Between the base and the upper body of a delivery robot lies an open gap, through which a laser scanner looks out. Two equal beams bridge it and carry everything above. Design the beam; 4,000 a year are needed.

Datum: y rearward from the drive axle, x from the robot's middle, in mm.

- The gap is 40 high, between a deck below and a plate above.
- M5 bolts pass down through the plate into nuts in the deck at x ±60, y -110, -65 and 175.
- The scanner turns about x 0, y -158, and its body ends at y -130. It should see at least 220°.
- Keep x -42 to 42 free for cables and screwdrivers.
- Load: three trays, 294 N together, act at y 70, and a push of 100 N rearward on the head acts 980 above the beams' middle. Both come in through a column foot that bears on both beams between y -110 and -50. Posts hold up the deck at y -132 and 135. The front ones stand at x ±58, and their screw heads, 10.5 across and 3.3 high, lie on the deck.
- Splashes of drink.

The beam fills a 40 mm gap and must be narrow, so that the scanner sees past it. A standard 20 × 40 extrusion in 6063-T6, laid on edge, fits without spacers. It needs only sawing to 315 mm, three holes and black powder coat.

Each beam takes 147 N and half the push, 50 N × 0.98 m = 49 N m. The rear post's share is (147 N × 0.202 m + 49 N m) / 0.267 m = 295 N, and at the back of the column foot, 185 mm away, that bends the beam by about 55 N m. With a section modulus of about 2,470 mm³ the stress is 22 N/mm², so strength is no concern.

It starts at y -125, just behind the scanner's body and 1.75 mm behind the screw heads of the front posts, and ends at y 190, past the last bolt. Its outer front corner lies 70 mm to the side and 33 mm behind the scanner's axis, which leaves about 230° free.

The holes are 5.5 mm and run through the full 40 mm height, so each bolt clamps plate, beam and deck together. The inner face at x 50 keeps the middle clear.

CAD program (CadQuery, mm):

```python
"""Spine. Along z, from its rear end."""

import cadquery as cq

CLEAR = {3: 3.4, 4: 4.5, 5: 5.5, 6: 6.6, 8: 8.4}  # clearance holes, by thread
PROFILE_W, PROFILE_H, SLOT, SLOT_LIP, SLOT_DEEP, CORE_D = 20, 40, 6.2, 1.8, 6.1, 4.2  # 20 x 40 profile, slot 6, cores for M5
SPINE_FROM = -125
SPINE_TO = 190
SPINE_BOLTS = (-110, -65, 175)


def profile(length):
    """A 20 x 40 profile with six T-slots and two cores for M5."""
    cell = PROFILE_W / 2
    body = cq.Workplane("XY").rect(PROFILE_W, PROFILE_H).extrude(length).edges("|Z").fillet(1.5)

    half = [(SLOT / 2, 1), (SLOT / 2, -SLOT_LIP), (5.5, -SLOT_LIP), (5.5, -3.6), (3, -SLOT_DEEP)]
    slot = cq.Workplane("XY").polyline([(-x, y) for x, y in half] + half[::-1]).close().extrude(length)
    faces = [(s * cell, y, -90 * s) for s in (-1, 1) for y in (-cell, cell)] + [(0, PROFILE_H / 2, 0), (0, -PROFILE_H / 2, 180)]
    for x, y, angle in faces:
        body = body.cut(slot.rotate((0, 0, 0), (0, 0, 1), angle).translate((x, y, 0)))

    quarter = [(8.2, 2.9), (6.1, 2.9), (2.9, 6.1)]
    upper = quarter + [(-x, y) for x, y in reversed(quarter)]
    cavity = cq.Workplane("XY").polyline(upper + [(-x, -y) for x, y in upper]).close().extrude(length)
    cores = cq.Workplane("XY").pushPoints([(0, -cell), (0, cell)]).circle(CORE_D / 2).extrude(length)
    return body.cut(cavity).cut(cores)


SPINE_L = SPINE_TO - SPINE_FROM

bolts = (
    cq.Workplane("XZ")
    .pushPoints([(0, SPINE_TO - y) for y in SPINE_BOLTS])
    .circle(CLEAR[5] / 2)
    .extrude(PROFILE_H / 2, both=True)
)

result = profile(SPINE_L).cut(bolts)
```
